A spraying drone's flight controller, with its motion sensors, needs a quiet seat under the hood.

Positions are from the middle of the seat, x across the craft:
- four standoffs with M3 threads at x = ±101, y = ±29 mm, above an opening in the frame;
- flight controller, 46 x 64 mm, 87 g, in the middle;
- power module, 44 x 42 mm, 41 g, at x = 70;
- satellite antenna on a 30 mm foot, 45 g, at x = -84;
- all three are stuck on, and cables from both sides of the controller go straight down.

The two-bladed rotors turn at up to 4,400 rpm, and the seat must not resonate with them. Damp air. 300 a year.

Two blades at 4,400 rpm pass 147 times a second, so the seat's first resonance should lie above that. The span between standoffs is 202 mm, and the heaviest unit sits in its middle.

I choose a flat aluminium plate 4 mm thick, which is eight times as stiff as one of 2 mm. Whether its first mode clears 147 Hz depends on how firmly the standoffs hold the ends, so it has to be measured with the units on.

The plate is 214 x 70 mm, just enough to carry the standoffs' screws. Two slots, 12 x 50 mm, lie 4 mm clear of the controller on either side and let its cables down. The outline is laser-cut, the four 3.4 mm screw holes are drilled, and the plate is tumbled and anodised. It needs no bends and no tool.

The part in build123d (millimetres):

```python
"""Electronics deck."""

import math
from build123d import *

CLEAR = {3: 3.4, 4: 4.5, 5: 5.5}
DECK_SIZE = (214, 70)
DECK_T = 4
DECK_SCREWS = (101, 29)
DECK_SLOTS_X, DECK_SLOT = 33, (12, 50)
SIDES = (1, -1)
CORNERS = [(1, -1), (-1, -1), (1, 1), (-1, 1)]


def sin(a):
    return math.sin(math.radians(a))


def tan(a):
    return math.tan(math.radians(a))


def outline(corners, plane=Plane.XY):
    """A face through corners (x, y) or (x, y, radius)."""
    points, turns = [Vector(*c[:2]) for c in corners], []
    for k, c in enumerate(corners):
        p, r = points[k], c[2] if len(c) > 2 else 0
        a, b = (points[k - 1] - p).normalized(), (points[(k + 1) % len(points)] - p).normalized()
        half = a.get_angle(b) / 2
        turns.append((p + a * r / tan(half), p + (a + b).normalized() * (r / sin(half) - r), p + b * r / tan(half)) if r else (p,))
    edges = []
    for here, there in zip(turns, turns[1:] + turns[:1]):
        if len(here) > 1:
            edges.append(Edge.make_three_point_arc(*here))
        if (there[0] - here[-1]).length > 1e-6:
            edges.append(Edge.make_line(here[-1], there[0]))
    face = Face(Wire(edges))
    return plane * (face if face.normal_at().Z > 0 else -face)


def four(x, y, about=(0, 0)):
    return [(about[0] + i * x, about[1] + j * y) for i, j in CORNERS]


def holes(points, d, z0, z1):
    add([Solid.make_cylinder(d / 2, z1 - z0, Plane((x, y, z0))) for x, y in points], mode=Mode.SUBTRACT)


def slab(w, h, r, z0, z1, at=(0, 0), mode=Mode.ADD):
    """A block with round upright corners."""
    corners = [(at[0] + i * w / 2, at[1] + j * h / 2, r) for i, j in ((1, -1), (1, 1), (-1, 1), (-1, -1))]
    extrude(outline(corners, Plane.XY.offset(z0)), z1 - z0, mode=mode)


with BuildPart() as part:
    slab(*DECK_SIZE, 6, 0, DECK_T)
    for s in SIDES:
        slab(*DECK_SLOT, 5, 0, DECK_T, (s * DECK_SLOTS_X, 0), Mode.SUBTRACT)
    holes(four(*DECK_SCREWS), CLEAR[3], 0, DECK_T)

result = part.part
```
